A carburettor's round neck stands in a socket of an engine's crankcase. It must be clamped there at any angle and come out again with one hex key.

- The neck has a brass surface of 13.9 mm diameter.
- A 5 mm cross bore, 23 mm long, passes the neck at right angles. Its axis is 8.2 mm from the neck's axis, so it breaks into the socket. The neck's axis passes the middle of the bore's length.
- At one end of the bore an M3 × 6 screw with a 0.5 mm washer bears on the case, and may pull but not push.
- The throttle link's 30 N acts 2.6 mm off the neck's axis, a torque of 0.08 N m. The air filter's shaking comes on top.
- Dust, water, fuel.
- Wanted: 20,000 a year.

Since the screw can only pull, the pin works as a wedge drawn along its bore. A scallop with the neck's own 6.95 mm radius is milled 1.2 mm deep into its side. When the screw draws the pin, one flank of the scallop bears on the brass and presses the neck against its socket. A flat along the pin would only slide past the neck.

The pin is 4.94 mm in diameter, a sliding fit in the 5 mm bore, and 20.5 mm long. That leaves 2 mm of take-up at the screw's end and 0.5 mm at the other.

The M3 thread is 5.8 mm deep. The screw starts with 6 − 0.5 − 2 = 3.5 mm engaged and still has room after the full 2 mm of draw.

Free-cutting steel 11SMnPb30 suits the turning and tapping. It is blackened against rust.

The model, in FreeCAD:

```python
"""Lock pin."""

from math import radians, tan
import FreeCAD as App
import Part
from FreeCAD import Vector

neck_d = 14
lock_d = 5
lock_back = 8.2
lock_half = 11.5
lock_draw = 2
needle_thread = (3, 0.5)
carb_neck = neck_d - 0.1


def point(d):
    """The length of a drill's point."""
    return d / 2 * tan(radians(20))


def tapped(thread, depth, top):
    """A blind tapped hole below z = top."""
    d, pitch = thread
    core, floor = d - pitch, -depth - 2 * pitch
    tip = Part.makeCone(0, core / 2, point(core), Vector(0, 0, top + floor - point(core)))
    drilled = Part.makeCylinder(core / 2, 2 * pitch, Vector(0, 0, top + floor))
    threaded = Part.makeCylinder(d / 2, depth, Vector(0, 0, top - depth))
    return tip.multiFuse([drilled, threaded])


lock_bottom, lock_top, lock_thread = 0.5 - lock_half, lock_half - lock_draw, 5.8

pin = Part.makeCylinder((lock_d - 0.06) / 2, lock_top - lock_bottom, Vector(0, 0, lock_bottom))
pin = pin.makeChamfer(0.3, [e for e in pin.Edges if isinstance(e.Curve, Part.Circle)])

# the screw draws this scallop against the neck
scallop = Part.makeCylinder(carb_neck / 2, 2 * lock_d, Vector(-lock_back, -lock_d, 0), Vector(0, 1, 0))

result = pin.cut(scallop).cut(tapped(needle_thread, lock_thread, lock_top))
Part.show(result)
```
